A mobile sowing machine stands on four uprights. This one serves two diagonally opposite corners. Heights are from its foot, offsets from its vertical axis.

- It stands on a 40 mm wide slotted runner and carries a 40 mm slotted rail, 534 mm higher.
- Side beams, 40 mm square, meet it from both sides with their axes at 434 mm.
- A cross bearer butts against its inboard face at 456 mm, with an M8 thread in its end.
- A side panel lies on the outboard face, with M6 screws on the axis at 43 and 373 mm.
- An end panel lies on the face toward the machine's end, with 4.2 mm tapping screws 11 mm inboard of the axis, at 56 and 384 mm.
- Load: a quarter of 150 kg and of two 4 kg trays, about 400 N.
- Damp shed; fitters may move the beams later.
- 240 a year.

Beams and panels meet this upright on all four sides, and some may move. I therefore saw it from 40 x 40 slotted profile in 6063 aluminium, 534 mm long. Brackets and the side panel hold by nuts in the 8.2 mm slots, so those joints need no holes and can slide.

Strength doesn't decide the section. Its area is about 990 mm², so 400 N gives 0.4 MPa.

Three holes remain, drilled in a jig. A 9 mm hole runs right through at 456 mm, for a long M8 screw from outside into the end of the bearer. Two 3.3 mm pilots, 9 mm deep, take the end panel's tapping screws. At 11 mm from the axis they enter solid metal, because the slot's hollow ends 8 mm from it. These off-centre pilots make the leg handed.

The model, in build123d:

```python
"""Right leg."""

from collections import namedtuple
from build123d import *

WIDTH = 460
PROFILE, PROFILE_CORNER, CORE = 40, 1.5, 6.8
SLOT, LIP, SLOT_ROOM, SLOT_WALL, SLOT_DEPTH = 8.2, 4.3, 16, 8, 12.2
SIDE = (WIDTH - PROFILE) / 2  # middle of the side frames
RAIL_TOP = 760
BASE_TOP = 186
LEG_LENGTH = RAIL_TOP - PROFILE - BASE_TOP
BEARER_Z = 642
PANEL_SCREW_X, PANEL_SCREW_Z = 199, (242, 570)
RIGHT = Vector(1, 0, 0)
BACK = Vector(0, 1, 0)
STANDING = (Align.CENTER, Align.CENTER, Align.MIN)
CLEARANCE = {3: 3.4, 4: 4.5, 5: 5.5, 6: 6.6, 8: 9, 12: 13.5}
SINK = {4: 9.2, 5: 11.4}  # for ISO 10642 heads
TAPPING_PILOT = 3.3
POINT = 0.3  # length of a drill's point, in diameters
Bore = namedtuple("Bore", "at along d depth tap tap_depth sink reamed", defaults=(0, 0, 0, False))


def clear(at, along, size, wall, sunk=False):
    """A clearance hole for that screw."""
    return Bore(at, along, CLEARANCE[size], wall + 1, sink=SINK[size] if sunk else 0)


def drill(holes):
    """Cuts a table of holes from the part that is being built."""
    for hole in holes:
        with Locations(Plane(hole.at, z_dir=hole.along)):
            if hole.tap:
                Cylinder(hole.tap / 2, hole.tap_depth, align=STANDING, mode=Mode.SUBTRACT)
            Cylinder(hole.d / 2, hole.depth, align=STANDING, mode=Mode.SUBTRACT)
            with Locations((0, 0, hole.depth)):
                Cone(hole.d / 2, 0, POINT * hole.d, align=STANDING, mode=Mode.SUBTRACT)
            if hole.sink:
                Cone(hole.sink / 2, 0, hole.sink / 2, align=STANDING, mode=Mode.SUBTRACT)


def both_sides(half):
    """An outline that is symmetric about its first axis, from its upper half."""
    return half + [(u, -v) for u, v in reversed(half)]


SLOT_FLOOR = SLOT_ROOM / 2 - (SLOT_DEPTH - SLOT_WALL)
SLOT_OUTLINE = both_sides([(PROFILE / 2 - depth, half) for depth, half in ((0, SLOT / 2), (LIP, SLOT / 2), (LIP, SLOT_ROOM / 2), (SLOT_WALL, SLOT_ROOM / 2), (SLOT_DEPTH, SLOT_FLOOR))])


def profile_section():
    with BuildSketch() as section:
        RectangleRounded(PROFILE, PROFILE, PROFILE_CORNER)
        with PolarLocations(0, 4):
            Polygon(*SLOT_OUTLINE, align=None, mode=Mode.SUBTRACT)
        Circle(CORE / 2, mode=Mode.SUBTRACT)
    return section.sketch


def leg_holes(hand):
    """Pilots for the end panel, and the way for the deck bearer's screw."""
    pilots = [Bore((hand * (SIDE - PANEL_SCREW_X), -PROFILE / 2, z - BASE_TOP), BACK, TAPPING_PILOT, 9) for z in PANEL_SCREW_Z]
    return [*pilots, clear((-PROFILE / 2, 0, BEARER_Z - BASE_TOP), RIGHT, 8, PROFILE)]


RIGHT_LEG_HOLES = leg_holes(-1)
length = LEG_LENGTH
holes = RIGHT_LEG_HOLES

with BuildPart() as profile:
    extrude(profile_section(), amount=length)
    drill(holes)

result = profile.part
```
